- Locates two side plates on a crawler's leg and carries the shear between them, so that the M6 bolt through it only clamps.
- Leg: 19 mm square aluminium tube with 2 mm walls and an 8 mm H7 cross hole. Its width differs a little from batch to batch. The part must stay in it when the bolt is out.
- Side plates: aluminium 6061-T6, flat against the tube on both sides, each with an 8 mm H7 pocket 2.5 mm deep. The pocket has a 0.3 mm chamfer at its mouth and a 6.6 mm bolt hole through its floor. The plates come off for service.
- Two such parts share a joint, 12 mm apart. The worst wheel load gives up to 380 N of shear at each end.
- The bolt must not crush the tube.
- 300 a year, in dry pipes.

The bolt has to pass through the part that takes the shear, so this is a hollow dowel, turned from stainless bar.

Its middle is 8.03 mm across and presses into the tube. Both ends step down to 7.98 mm and slide into the side plates, which can then be removed by hand. A short taper joins the two diameters, and 0.3 mm chamfers lead the ends in.

The bore is 6.4 mm, which clears the M6 bolt and leaves a wall of 0.8 mm. Each end reaches 2.45 mm into its pocket and, between the chamfers of both, bears on 1.85 mm. At 380 N the pocket sees 380 / (8 × 1.85) = 26 MPa.

Tube and pockets together measure 19 + 2 × 2.5 = 24 mm. The dowel is 23.9 mm long, so on a tube of full width the plates first seat on the tube. But such tube can be 0.2 mm narrow, and at this length the plates would then stand on the dowel, with 0.05 mm left between each of them and the tube. So each batch of tube is measured before the dowels are made, and they are turned to its width plus 4.9 mm. The program below takes that width as `TUBE`, here 19 mm. The length is held to ±0.02 mm, and the plates' designer is asked to hold the depth of each pocket as closely. At least 0.1 − 3 × 0.02 = 0.04 mm is then left for differences within a batch of tube.

The dowel can't save the tube from an overtightened bolt. Its end meets the pocket's floor only from the 6.6 mm bolt hole to its own chamfer at 7.38 mm, which is π / 4 × (7.38² − 6.6²) = 8.6 mm². At 240 MPa the floor yields under 2.1 kN, while an M6 bolt at its usual 7 N m pulls 7 / (0.2 × 0.006) = 5800 N. Even without its chamfer the end would meet only 15.8 mm², good for 3.8 kN. So the bolt is tightened to 2 N m only, over the drag of its locking patch. It then pulls 2 / (0.2 × 0.006) = 1700 N, which the dowel can bear alone.

The part in build123d (millimetres):

```python
"""Spacer. Two of them place both cheeks on a tube and carry their shear."""

from build123d import *

LEAD_IN = 0.3
TUBE = 19  # width of the batch of tube, as measured
SPACER_D = 8.03
SPIGOT_D = 7.98
SPACER_BORE = 6.4  # clears the M6 bolt, which is tightened to 2 N m only
SPIGOT_SEAT = 2.5
SPACER_L = TUBE + 2 * SPIGOT_SEAT - 0.1  # within 0.02; 0.1 short, so that the plates seat first on the tube


def section(*points):
    """Half section of a round piece, as (radius, z)."""
    with BuildSketch(Plane.XZ) as half:
        Polygon(*points, align=None)
    return half.sketch


def dowel_end(end):
    return [(SPIGOT_D / 2, end - LEAD_IN), (SPIGOT_D / 2 - LEAD_IN, end)]


SPACER_HALF = [(SPACER_D / 2, TUBE / 2 - 0.5), (SPIGOT_D / 2, TUBE / 2 - 0.1), *dowel_end(SPACER_L / 2)]
half = SPACER_HALF

bore, end = SPACER_BORE / 2, half[-1][1]
with BuildPart() as dowel:
    revolve(section((bore, -end), *[(r, -z) for r, z in half[::-1]], *half, (bore, end)), Axis.Z)

result = dowel.part
```
